Two parallel links push a robot's wheel carrier down from a moving nut block, and this is the one on the wall side. The pins are 50 mm apart: hardened shoulder screws, 8 mm in diameter with M6 ends 5 mm long, put in with thread lock from the far side through the other link and a bushed 6 mm tongue. Between the tongue's back and the wall there are 10 mm, of which M5 screw heads on the wall take 2.75 mm behind some of the links, and the nut block's underside is 9 mm above the upper pin's axis. The pair carries 470 N in compression and swings 47° at each direction change; 3,200 are needed a year.

The pins can only be reached from the far side, and 10 mm behind the tongue is little for a link plus nuts. So this link is the nut: both eyes are tapped M6.

It is 5 mm thick, which takes the whole 5 mm thread and leaves nothing standing out of the back. With 0.5 mm of play at the tongue, 4.5 mm remain to the wall and 1.75 mm to the screw heads on it. The ends have a radius of 8 mm, 1 mm less than the room under the nut block.

Strength hardly matters. Half of 470 N over (16 − 6) × 5 = 50 mm² is 4.7 MPa. I choose C45 for its threads, which bear the pins' preload; on so short a thread it is the thread lock that keeps the pins from working loose through constant reversals. The plate's outline is laser-cut, both eyes are drilled 5 mm and tapped in one jig so that the 50 mm is kept and the tap meets no laser-hardened edge, and it is zinc-plated.

The part in CadQuery (millimetres):

```python
"""Tapped lift link."""

import cadquery as cq

LINK = 50
LINK_R = 8
INNER_LINK_T = 5
PIN_THREAD = 6


def link_plate(thickness, eye):
    return (
        cq.Workplane("XY")
        .center(LINK / 2, 0)
        .slot2D(LINK + 2 * LINK_R, 2 * LINK_R)
        .extrude(thickness)
        .pushPoints([(-LINK / 2, 0), (LINK / 2, 0)])
        .circle(eye / 2)
        .cutThruAll()
    )


result = link_plate(INNER_LINK_T, PIN_THREAD)
```
